The servo's output shaft turns the arm and its angle sensor. Datum: its axis, z up from the deck; mm.

- Bush: bore ø3, z -3 to 0, with a thrust face on top.
- Ball bearing: 4 x 8 x 2, underside z 8.4, inner ring ø5; fitted from above.
- Driving pinion: 7.2 away, module 0.3, 13 teeth, shift +0.4, z 3.1 to 6.2. Above it a ø9.8 wheel, up to z 7.7, is lowered in after this part. Below it, on the same axis, a ø10.44 wheel turns at z 0.7 to 1.5, close to the shaft.
- Sensor coupler: top z -3.4, slot 1.15 wide, 1.8 deep, ø3 outside.
- Arm: socket for 15 teeth on ø3.9, 2.8 deep, above z 12.4; M2 screw, 3.8 in the shaft.
- Fixed stop ribs: from radius 4.03 outward, z 6.2 to 8.4, one on each side of the shaft; between them the stop lug swings on the side away from the pinion, 180 degrees plus 5 at each end.
- Stall 0.314 N m; pushrod's pull up to 39 N, at z 15.4.
- 50,000 a year, outdoors.

Wheel, shaft, spline, stop and sensor tang must keep their angles to each other at 0.314 N m, so they are one piece. Metal injection moulding in 16MnCr5 forms them together. The teeth are then hardened and both journals ground.

The wheel has 35 teeth and is 2.6 mm wide. Above it the neck is only ø4.3, because the ø9.8 wheel must drop past: 7.2 - 4.9 - 2.15 leaves 0.15 mm. That neck gives the bearing a narrow shoulder, so a wider one, out to ø5, stands on the side away from the pinion. The stop lug is there too, 1.6 mm wide and reaching 5.2 mm from the axis.

Diameters step down upward: a 4.003 mm journal, a 3.95 mm land, a 3.9 mm spline. The bearing therefore slides on freely and grips only at its seat. The weakest section in torsion is the spline's 3.3 mm root round the M2 thread, with about 50 MPa. The tang is 1.2 mm thick and grips in the coupler's slot.

The part in CadQuery (millimetres):

```python
"""Output gear."""

import math
import cadquery as cq

ROOF = 31.0
LEAD_IN = 0.2
STAGE_4 = (0.3, 13, 35, 0.4, 0.03)
PRESSURE_ANGLE, ROOT_FILLET = 20, 0.35  # the fillet in modules; the teeth run greased
DECK_Z = 19.5
GEAR_GAP = 0.4
FIRST_Z, FIRST_WHEEL_W, SECOND_WHEEL_W = 20.2, 0.8, 0.8
THIRD_PINION_W = 3.1
FIRST_PINION_W = SECOND_WHEEL_W + 2 * GEAR_GAP
THIRD_Z = FIRST_Z + FIRST_WHEEL_W + FIRST_PINION_W
BUSH_BORE = 3
BEARING_BORE = 4
BEARING_W = 2
INNER_RING_D = 5.0
BEARING_Z = ROOF - 1.1 - BEARING_W
BUSH_PLAY = 0.015
BEARING_GRIP = 0.003
SHAFT_PLAY = 0.15
STEM_L, WAIST_D, NECK_D = 3.05, 3.5, 4.3  # nothing above the wheel is thicker than the neck on the pinion's side, so the 9.8 mm wheel drops past
THRUST_Z = DECK_Z + SHAFT_PLAY
STEM_Z = THRUST_Z - STEM_L
TANG_D, TANG_L = 2.6, 1.8
OUTPUT_W = 2.6
NECK_Z = THIRD_Z + THIRD_PINION_W - GEAR_GAP
OUTPUT_Z = NECK_Z - OUTPUT_W
SHOULDER_W, LAND_D = 3.6, 3.95  # the bearing slides over the land to its journal
SPLINE_TEETH, SPLINE_D, SPLINE_ROOT_D, SPLINE_TIP_W, SPLINE_ROOT_W = 15, 3.9, 3.3, 0.2, 0.5  # RC micro servo spline, 15 teeth on 3.9
SPLINE_Z = 31.7
SPLINE_L = 3.0
SPLINE_ROOM = 0.03
SHAFT_TOP = SPLINE_Z + SPLINE_L
HORN_THREAD, HORN_THREAD_PITCH, HORN_THREAD_L, HORN_DRILL_L = 2, 0.4, 4.7, 5.8
STOP_REACH = 5.2
STOP_T = 1.6
STOP_H = 2.2
POT_SHAFT_FLATS = 1.2


def level(z):
    return cq.Workplane("XY", origin=(0, 0, z))


def tip_d(module, teeth, shift):
    return module * (teeth + 2 + 2 * shift)


def root_d(module, teeth, shift):
    return module * (teeth - 2.5 + 2 * shift)


def wheel_of(stage):
    return stage[0], stage[2], -stage[3]


def toothed(module, teeth, shift, backlash=0.0):
    """An involute spur outline with filleted roots, and one tooth on +X."""
    alpha, pitch_r = math.radians(PRESSURE_ANGLE), module * teeth / 2
    base_r, root_r, top_r = pitch_r * math.cos(alpha), root_d(module, teeth, shift) / 2, tip_d(module, teeth, shift) / 2
    involute = lambda a: math.tan(a) - a
    half_tooth = (module * (math.pi / 2 + 2 * shift * math.tan(alpha)) - backlash) / (2 * pitch_r) + involute(alpha)
    half = lambda r: half_tooth - involute(math.acos(min(1, base_r / r)))
    polar = lambda r, a: cq.Vector(r * math.cos(a), r * math.sin(a), 0)
    # Below the base circle the flanks are radial, and the root fillets end there
    fillet_r = ROOT_FILLET * module
    foot_r = math.sqrt((root_r + fillet_r) ** 2 - fillet_r**2)
    fillet_a = math.asin(fillet_r / (root_r + fillet_r))
    radii = [foot_r] + [root_r + (top_r - root_r) * k / 7 for k in range(2, 8)]
    edges, pitch = [], 2 * math.pi / teeth
    for k in range(teeth):
        rise, fall = ([polar(r, k * pitch + way * half(r)) for r in radii] for way in (-1, 1))
        fall_a, next_a = k * pitch + half_tooth, (k + 1) * pitch - half_tooth
        root_start, root_end = polar(root_r, fall_a + fillet_a), polar(root_r, next_a - fillet_a)
        edges += [
            cq.Edge.makeSpline(rise),
            cq.Edge.makeThreePointArc(rise[-1], polar(top_r, k * pitch), fall[-1]),
            cq.Edge.makeSpline(fall[::-1]),
            cq.Edge.makeTangentArc(fall[0], polar(-1, fall_a), root_start),
            cq.Edge.makeThreePointArc(root_start, polar(root_r, (k + 0.5) * pitch), root_end),
            cq.Edge.makeTangentArc(root_end, polar(1, next_a - fillet_a + math.pi / 2), polar(foot_r, next_a)),
        ]
    return cq.Face.makeFromWires(cq.Wire.assembleEdges(edges))


def wheel(stage, width):
    outline = toothed(*wheel_of(stage), backlash=stage[4])
    return cq.Workplane(obj=cq.Solid.extrudeLinear(outline, cq.Vector(0, 0, width)))


def spline():
    """The output's serration."""
    root_r, tip_r = SPLINE_ROOT_D / 2, SPLINE_D / 2
    half = lambda r: (SPLINE_ROOT_W + (SPLINE_TIP_W - SPLINE_ROOT_W) * (r - root_r) / (tip_r - root_r)) / 2
    flank = [(r, half(r)) for r in (root_r - SPLINE_ROOM, tip_r + 2 * SPLINE_ROOM)]
    tooth = cq.Workplane().polyline([(r, -y) for r, y in flank] + flank[::-1]).close().extrude(SPLINE_L).val()
    return (
        cq.Workplane()
        .circle(root_r)
        .extrude(SPLINE_L)
        .polarArray(0, 0, 360, SPLINE_TEETH)
        .eachpoint(lambda loc: tooth.moved(loc), True, True)
        .intersect(cq.Workplane().circle(tip_r).extrude(SPLINE_L))
    )


def make_output_gear(stock=0.0):
    """Wheel, shaft and stop lug in one piece, at the heights that it has in the servo: the deck, the brief's z 0, is at z 19.5 here. With stock on its journals it is the blank, without thread."""
    stem_r, journal_r = (BUSH_BORE - BUSH_PLAY) / 2 + stock, (BEARING_BORE + BEARING_GRIP) / 2 + stock
    gear = (
        cq.Workplane("XZ")
        .polyline(
            [
                (0, STEM_Z),
                (stem_r - LEAD_IN / 2, STEM_Z),
                (stem_r, STEM_Z + LEAD_IN),
                (stem_r, THRUST_Z),
                (WAIST_D / 2, THRUST_Z),
                (WAIST_D / 2, OUTPUT_Z),
                (NECK_D / 2, OUTPUT_Z),
                (NECK_D / 2, BEARING_Z),
                (journal_r, BEARING_Z),
                (journal_r, BEARING_Z + BEARING_W),
                (LAND_D / 2, BEARING_Z + BEARING_W + 2 * LEAD_IN),
                (LAND_D / 2, SPLINE_Z),
                (0, SPLINE_Z),
            ]
        )
        .close()
        .revolve(360, (0, 0, 0), (0, 1, 0))
    )
    gear = gear.union(wheel(STAGE_4, OUTPUT_W).translate((0, 0, OUTPUT_Z)))
    gear = gear.union(spline().translate((0, 0, SPLINE_Z)))
    # Tang for the coupler
    tang = (
        level(STEM_Z)
        .circle(TANG_D / 2)
        .extrude(-TANG_L)
        .intersect(level(STEM_Z).rect(POT_SHAFT_FLATS, 2 * TANG_D).extrude(-TANG_L))
        .faces("<Z")
        .chamfer(LEAD_IN)
    )
    gear = gear.union(tang)
    # The stop lug, and a wider shoulder for the bearing, stand on the side that never faces the 9.8 mm wheel
    lug = level(NECK_Z).center(0, -STOP_REACH / 2).rect(STOP_T, STOP_REACH).extrude(STOP_H)
    shoulder = (
        level(NECK_Z)
        .circle(INNER_RING_D / 2)
        .extrude(BEARING_Z - NECK_Z)
        .intersect(level(NECK_Z).center(0, -INNER_RING_D / 2).rect(SHOULDER_W, INNER_RING_D).extrude(BEARING_Z - NECK_Z))
    )
    gear = gear.union(lug).union(shoulder)
    if not stock:
        # Thread for the horn screw
        gear = gear.faces(">Z").workplane(origin=(0, 0, SHAFT_TOP)).hole(HORN_THREAD, HORN_THREAD_L)
        gear = gear.faces(">Z").workplane(origin=(0, 0, SHAFT_TOP)).hole(HORN_THREAD - HORN_THREAD_PITCH, HORN_DRILL_L)
    return gear


result = make_output_gear()
```
